In a palletising robot, two rods keep the load level. They meet at this part, which turns freely about the elbow. Datum: elbow axis, x forward, y up, z from the robot's mid-plane.

- It rides on a Ø50 stub with two 30210 taper roller bearings, 90 mm outside. The stub's root flange ends at z −145.
- Lower rod: pin 400 mm from the axis at 152°, up to 24 kN.
- Upper rod: pin 345 mm from the axis at 45°, up to 34 kN.
- Both rod eyes are 76 mm wide, 60 mm in radius and centred on z −187. At the pins, only the side beyond the eyes is free for this part.
- Pins have a Ø70 seat and a Ø110 flange, held by four M8 screws on a 90 mm circle at 45° to x, and enter from the outer side. They must stay square, or the eyes' bearings run on edge.
- Outdoor dust; one per robot, 200 a year.

Both rods pull in the plane z −187, so I put the bearings there: their common shoulder lies 4 mm to each side of it. The rods then turn the plate without tilting it on its stub. The hub reaches in between the eyes for this, and ends 4 mm short of the stub's flange.

The pins can be held on one side only. The upper rod pulls 42 mm off the plate's face, which gives 34 × 0.042 = 1.4 kN·m on its pin there. A flat plate would twist, so a rib 20 mm wide and 36 mm deep runs round the back, and the horns are 64 mm thick where the pins sit. Between them the web is only 16 mm.

Ductile iron, sand-cast with the hub cored, gives ribs, horns and hub in one piece. Machining is left to the bores and their faces.

The part in FreeCAD (millimetres):

```python
"""Elbow plate."""

import math
import FreeCAD as App
import Part
from FreeCAD import Vector


def polar(radius, angle, about=(0, 0)):
    return (about[0] + radius * math.cos(math.radians(angle)), about[1] + radius * math.sin(math.radians(angle)))


def pos(x, y, z=0):
    return App.Placement(Vector(x, y, z), App.Rotation())


def around(circle, count, z=0, start=0):
    """Evenly spaced places on a bolt circle."""
    return [pos(*polar(circle / 2, start + 360 * k / count), z) for k in range(count)]


def on(frame, pattern):
    return [frame * place for place in pattern]


FLIP = App.Placement(Vector(), App.Rotation(Vector(1, 0, 0), 180))
ALONG_X = App.Placement(Vector(), App.Rotation(Vector(0, 1, 0), 90))
DRAFT = 1.2  # degrees, on all castings
STOCK = 4  # left on the hub's inner end for machining; the other machined faces have 2
LEAD_IN = 1  # chamfer on seats, spigots and shaft ends
CUP_SEAT = 0.04  # taken off the bore round an outer ring (P7)
PITCH = {3: 0.5, 4: 0.7, 5: 0.8, 6: 1, 8: 1.25, 10: 1.5, 12: 1.75, 16: 2, 20: 2.5}
TOOLING_HOLE = 9  # holds a casting on the machine table
GREASE_PORTS = ((6, 1, 9), (16, 1.5, 16))  # size, pitch and depth of the threads
REAR_HORN = polar(400, 152)  # the lower rod's pin
FRONT_HORN = polar(345, 45)  # the upper rod's pin
LEVEL_PLANE = -187


class SMALL:
    name = "30210"
    od = 90
    land = 70
    shoulder = 80


SEAT_DEPTH = {SMALL.name: 34}
EYE_HALF = 38
SIDE_GAP = 4
LUG = 30
LUG_IN, LUG_OUT = EYE_HALF + SIDE_GAP, EYE_HALF + SIDE_GAP + LUG


class PIN_FLANGE:
    d = 110
    screws = around(90, 4, start=45)


class ELBOW_PLATE:
    r = 125
    horn_r = 62
    hub_r = 58
    rim = 16
    recess = 14
    rib = (20, 36)  # the rib round its back keeps the overhung pins square


PLATE_TOOLING = [(-255, 152), (168, 166), (0, -92)]


def tangent_side(first, second):
    """The direction in which a belt's straight run faces between two circles."""
    (x0, y0, r0), (x1, y1, r1) = first, second
    ratio = round((r0 - r1) / math.hypot(x1 - x0, y1 - y0), 12)
    return math.degrees(math.atan2(y1 - y0, x1 - x0) - math.acos(ratio))


def belt(circles, z):
    """The outline of a belt laid anticlockwise round circles (x, y, r); a negative r is a hollow."""
    following = circles[1:] + circles[:1]
    sides = [tangent_side(a, b) for a, b in zip(circles, following)]
    edges = []
    for k, (x1, y1, r1) in enumerate(following):
        x0, y0, r0 = circles[k]
        side, next_side = sides[k], sides[(k + 1) % len(sides)]
        start = Vector(*polar(r0, side, (x0, y0)), z)
        end = Vector(*polar(r1, side, (x1, y1)), z)
        # circles that touch have no straight run between them
        if start.distanceToPoint(end) > 1e-6:
            edges.append(Part.LineSegment(start, end).toShape())
        sweep = (next_side - side) % 360 if r1 > 0 else -((side - next_side) % 360)
        middle = Vector(*polar(r1, side + sweep / 2, (x1, y1)), z)
        leave = Vector(*polar(r1, next_side, (x1, y1)), z)
        edges.append(Part.Arc(end, middle, leave).toShape())
    return Part.Wire(edges)


def prism(outline, z0, z1, edge, taper):
    """An outline drawn from z0 to z1, with the edge at z1 rounded."""
    inset = abs(z1 - z0) * math.tan(math.radians(taper))
    narrowed = [(x, y, r - inset) for x, y, r in outline]
    block = Part.makeLoft([belt(outline, z0), belt(narrowed, z1)], True, True)
    return block.makeFillet(edge, [e for e in block.Edges if all(abs(v.Z - z1) < 0.01 for v in e.Vertexes)])


def drafted(outline, low, high, edge=0, parting=0):
    """A cast body that narrows both ways from its parting."""
    lower, upper = [prism(outline, parting, z, edge, DRAFT) for z in (low, high)]
    return lower.fuse(upper).removeSplitter()


def turned(*profile):
    """A body of revolution about z through (r, z)."""
    points = [Vector(r, 0, z) for r, z in profile]
    section = Part.Face(Part.makePolygon(points + points[:1]))
    body = section.revolve(Vector(0, 0, 0), Vector(0, 0, 1), 360)
    if body.Volume < 0:
        body.reverse()
    return body


def rod(d, z0, z1):
    return Part.makeCylinder(d / 2, z1 - z0, Vector(0, 0, z0))


def cut_at(body, places, tool):
    for place in places:
        body = body.cut(tool.transformed(place.toMatrix()))
    return body


def drill_point(d):
    return d / 2 / math.tan(math.radians(59))


def drill(body, places, d, depth):
    """Holes from each place down its z."""
    return cut_at(body, places, turned((0, 1), (d / 2, 1), (d / 2, -depth), (0, -depth - drill_point(d))))


def tap_drill(d, depth, pitch=None):
    """Size and depth of the hole under a thread."""
    pitch = pitch or PITCH[d]
    return round(d - pitch + 0.01, 1), depth + 3 * pitch


def tap(body, places, d, depth, pitch=None):
    core, deep = tap_drill(d, depth, pitch)
    return cut_at(body, places, turned((0, 1), (d / 2, 1), (d / 2, -depth), (core / 2, -depth), (core / 2, -deep), (0, -deep - drill_point(core))))


def nipple_holes(body, places, depth):
    d, pitch, thread = GREASE_PORTS[0]
    body = tap(body, places, d, thread, pitch)
    return drill(body, places, d - pitch, depth)


def radial(r, angle, z=0):
    """A place on a round face, looking outward."""
    return App.Placement(Vector(), App.Rotation(Vector(0, 0, 1), angle)) * pos(r, 0, z) * ALONG_X


def seat(body, places, d, depth):
    """Bored seats with a lead-in."""
    return cut_at(body, places, turned((0, 0), (d / 2 + LEAD_IN, 0), (d / 2, -LEAD_IN), (d / 2, -depth), (0, -depth)))


def spot_face(body, places, d, height=STOCK + 4):
    return cut_at(body, places, rod(d, 0, height))


def machine_pin_seat(body, face, depth):
    body = spot_face(body, [face], PIN_FLANGE.d + 4)
    body = seat(body, [face], SMALL.land, depth)
    return tap(body, on(face, PIN_FLANGE.screws), 8, LUG + 2)


PLATE_BACK = LEVEL_PLANE - LUG_OUT
PLATE_HORN_FACES = [pos(*horn, PLATE_BACK - ELBOW_PLATE.rib[1] + 2) * FLIP for horn in (REAR_HORN, FRONT_HORN)]
PLATE_NIPPLE = radial(ELBOW_PLATE.hub_r + 1.2, 80, LEVEL_PLANE)


def elbow_plate_outline(inset=0):
    p = ELBOW_PLATE
    return [(0, 0, p.r - inset), (*FRONT_HORN, p.horn_r - inset), (-95, 660, -460 - inset), (*REAR_HORN, p.horn_r - inset), (-455, -215, -345 - inset)]


def elbow_plate_recess(rim):
    """The outline inside the rim, hollowed round the horns, with corners of radius 10."""
    horn_r, corner = ELBOW_PLATE.horn_r, 10
    circles = elbow_plate_outline(rim)
    recess = []
    for k, (x, y, r) in enumerate(circles):
        if (x, y) not in (REAR_HORN, FRONT_HORN):
            recess.append((x, y, r))
            continue
        before = tangent_side(circles[k - 1], circles[k])
        after = tangent_side(circles[k], circles[(k + 1) % len(circles)])
        turn = math.degrees(math.acos((r - corner) / (horn_r + corner)))
        recess += [
            (*polar(horn_r + corner, before - turn, (x, y)), corner),
            (x, y, -horn_r),
            (*polar(horn_r + corner, after + turn, (x, y)), corner),
        ]
    return recess


def elbow_plate_skin():
    p, face, back = ELBOW_PLATE, LEVEL_PLANE - LUG_IN, PLATE_BACK - ELBOW_PLATE.rib[1]
    skin = drafted(elbow_plate_outline(), back, face, 4, PLATE_BACK)
    skin = skin.cut(prism(elbow_plate_recess(p.rim), face + 1, face - p.recess, 4, 3))
    skin = skin.cut(prism(elbow_plate_recess(p.rib[0]), back - 1, PLATE_BACK, 4, 3))
    hub = turned((0, PLATE_BACK + 5), (p.hub_r + 20, PLATE_BACK + 5), (p.hub_r + 2, face - 4), (p.hub_r, LEVEL_PLANE + EYE_HALF + STOCK), (0, LEVEL_PLANE + EYE_HALF + STOCK))
    hub = hub.makeFillet(12, [e for e in hub.Edges if abs(e.CenterOfMass.z - (face - 4)) < 0.01])
    return skin.fuse(hub).removeSplitter()


PLATE_HUB_FACE = pos(0, 0, LEVEL_PLANE + EYE_HALF)
PLATE_BACK_FACE = pos(0, 0, PLATE_BACK + 2) * FLIP

plate = elbow_plate_skin()
plate = spot_face(plate, [PLATE_HUB_FACE], 2 * ELBOW_PLATE.hub_r + 10)
plate = seat(plate, [PLATE_HUB_FACE], SMALL.od - CUP_SEAT, SEAT_DEPTH[SMALL.name])
plate = spot_face(plate, [PLATE_BACK_FACE], PIN_FLANGE.d + 4)
plate = seat(plate, [PLATE_BACK_FACE], SMALL.od - CUP_SEAT, SEAT_DEPTH[SMALL.name] + LUG_OUT - EYE_HALF - 2)
plate = plate.cut(rod(SMALL.shoulder, PLATE_BACK, 0))
for face in PLATE_HORN_FACES:
    plate = machine_pin_seat(plate, face, LUG + ELBOW_PLATE.rib[1])
plate = nipple_holes(plate, [PLATE_NIPPLE], 30)
plate = drill(plate, [pos(*at, PLATE_BACK) * FLIP for at in PLATE_TOOLING], TOOLING_HOLE, LUG)

result = plate.removeSplitter()
Part.show(result)
```
